The cabinet under a palletizing robot needs a top that closes it and shows a touch panel to a standing operator. Measured from the cabinet's middle (x), front face (y) and floor (z), the front wall ends at z = 1,110 and is 500 mm wide, with 45° corners of 20 mm outside radius leading back to side walls whose inner faces are at x = ±368; the side walls rise at 27° to at least z = 1,260, the rear wall's inner face is at y = 1,888, and two rails with their tops at z = 1,258 cross at y = 780 and 1,868, with M5 threads at x = -156, 210 and 300. A 5 mm steel bearer, screwed to the cabinet's posts and notched 25 mm deep for the touch panel, crosses under the slope at y = 121 and is welded to it, so that the console doesn't hang from the rails. The robot's 228 mm base comes up at x = 245, y = 415, a 10 kg roller conveyor with a 25 kg carton stands on the rails' first two threads, the panel's body is 308 x 168 mm with screws 330 x 150 mm apart, cables rise into a duct at x = -278, and 200 are needed a year.

One piece of 2 mm DC01 sheet does for top and console: cut flat by laser, then folded once by 27°. A single fold leaves no seam for dust between panel and deck.

The conveyor's screws pass through the sheet straight into the rails, so its weight goes into the frame and doesn't bend the sheet. All six holes over the rails are 6.6 mm for M5 screws, which takes up 0.8 mm of error in the welded frame each way.

The sheet is 735.6 mm wide, 0.2 mm short of each side wall. Its front corners are cut back and rounded to follow the front wall. The hole for the robot's base is 234 mm, so 3 mm stay free all round and the arm doesn't touch the skin. The panel's opening, 310 x 170 mm, is centred 155 mm up the 326 mm slope. A slot of 200 x 60 mm lets the cables up into the duct.

The model, in CadQuery:

```python
"""Deck. The origin is on its top face, at the cabinet's x = 0, y = 415, z = 1,260; here x runs to the rear, y along the cabinet's x, and z down."""

import math
import cadquery as cq

BASE_X = 245
BASE_Y = 415
BASE_D = 228
CABINET_W, CABINET_L, CORNER, SHEET = 740, 1890, 120, 2
FRONT_Z = 1112
DECK_Z = 1260
DUCT_W = 180
CONSOLE_SLOPE = 27
PANEL_GAP = 0.2
RISE = math.tan(math.radians(CONSOLE_SLOPE))
DECK_Y = (DECK_Z - FRONT_Z) / RISE
INNER = CABINET_W / 2 - SHEET
FRONT_BEND_R = 18
SCREEN_X = -30
SCREEN_UP = 155
SCREEN_HOLE, SCREEN_SCREWS = (310, 170), (330, 150)
BASE_ROOM = BASE_D + 6
POST_Y = (146, 780, 1868)
CONVEYOR_X = 27
CLEARANCE = {2.5: 2.9, 3: 3.4, 4: 4.5, 5: 5.5, 6: 6.6, 8: 9, 10: 11, 12: 13.5, 16: 17}
DUCT_X = -INNER + PANEL_GAP + DUCT_W / 2

DECK_SCREWS = (CONVEYOR_X - 183, CONVEYOR_X + 183, 300)  # x, on each top cross rail; the first two hold the pick conveyor too

FRONT_APEX = CABINET_W / 2 - CORNER
DECK_APEX, CONSOLE_COS = BASE_Y - DECK_Y, math.cos(math.radians(CONSOLE_SLOPE))
CONSOLE_SIN = math.sin(math.radians(CONSOLE_SLOPE))

half, rear, corner = INNER - PANEL_GAP, CABINET_L - SHEET - PANEL_GAP - BASE_Y, (CORNER - SHEET) / CONSOLE_COS
front_z = DECK_Z - FRONT_Z
inner_apex = -DECK_APEX + SHEET * math.tan(math.radians(CONSOLE_SLOPE / 2))

# The console's outer face: x runs up the slope from the front edge
console = cq.Workplane(
    cq.Plane(
        origin=(-BASE_Y, 0, front_z),
        xDir=(CONSOLE_COS, 0, -CONSOLE_SIN),
        normal=(CONSOLE_SIN, 0, CONSOLE_COS),
    )
)

# Bent sheet
deck = (
    cq.Workplane("XZ")
    .polyline([
        (-BASE_Y, front_z),
        (-DECK_APEX, 0),
        (rear, 0),
        (rear, SHEET),
        (inner_apex, SHEET),
        (-BASE_Y + SHEET * CONSOLE_SIN, front_z + SHEET * CONSOLE_COS),
    ])
    .close()
    .extrude(half, both=True)
)
deck = deck.edges(cq.selectors.NearestToPointSelector((-DECK_APEX, 0, 0))).fillet(2 * SHEET)
deck = deck.edges(cq.selectors.NearestToPointSelector((inner_apex, 0, SHEET))).fillet(SHEET)

# Front corners
corner_cut = console.polyline([(0, FRONT_APEX), (corner, half), (0, half)]).close().extrude(SHEET)
deck = deck.cut(corner_cut).cut(corner_cut.mirror("XZ"))
deck = deck.faces("<X").edges("not |Y").fillet(FRONT_BEND_R + SHEET)

# Robot base, post screws and cable way into the duct
deck = (
    deck.copyWorkplane(cq.Workplane("XY"))
    .pushPoints([(0, BASE_X)])
    .circle(BASE_ROOM / 2)
    .pushPoints([(y - BASE_Y, x) for y in POST_Y[1:] for x in DECK_SCREWS])
    .circle(CLEARANCE[6] / 2)
    .pushPoints([(POST_Y[1] + 300 - BASE_Y, DUCT_X)])
    .slot2D(200, 60)
    .cutBlind(SHEET)
)

# Screen
screen = (
    cq.Sketch()
    .push([(SCREEN_UP, SCREEN_X)])
    .rect(*SCREEN_HOLE[::-1])
    .reset()
    .vertices()
    .fillet(3)
    .reset()
)
deck = deck.copyWorkplane(console).placeSketch(screen).cutBlind(SHEET)
deck = (
    deck.copyWorkplane(console)
    .center(SCREEN_UP, SCREEN_X)
    .rarray(*SCREEN_SCREWS[::-1], 2, 2)
    .circle(CLEARANCE[4] / 2)
    .cutBlind(SHEET)
)

result = deck
```
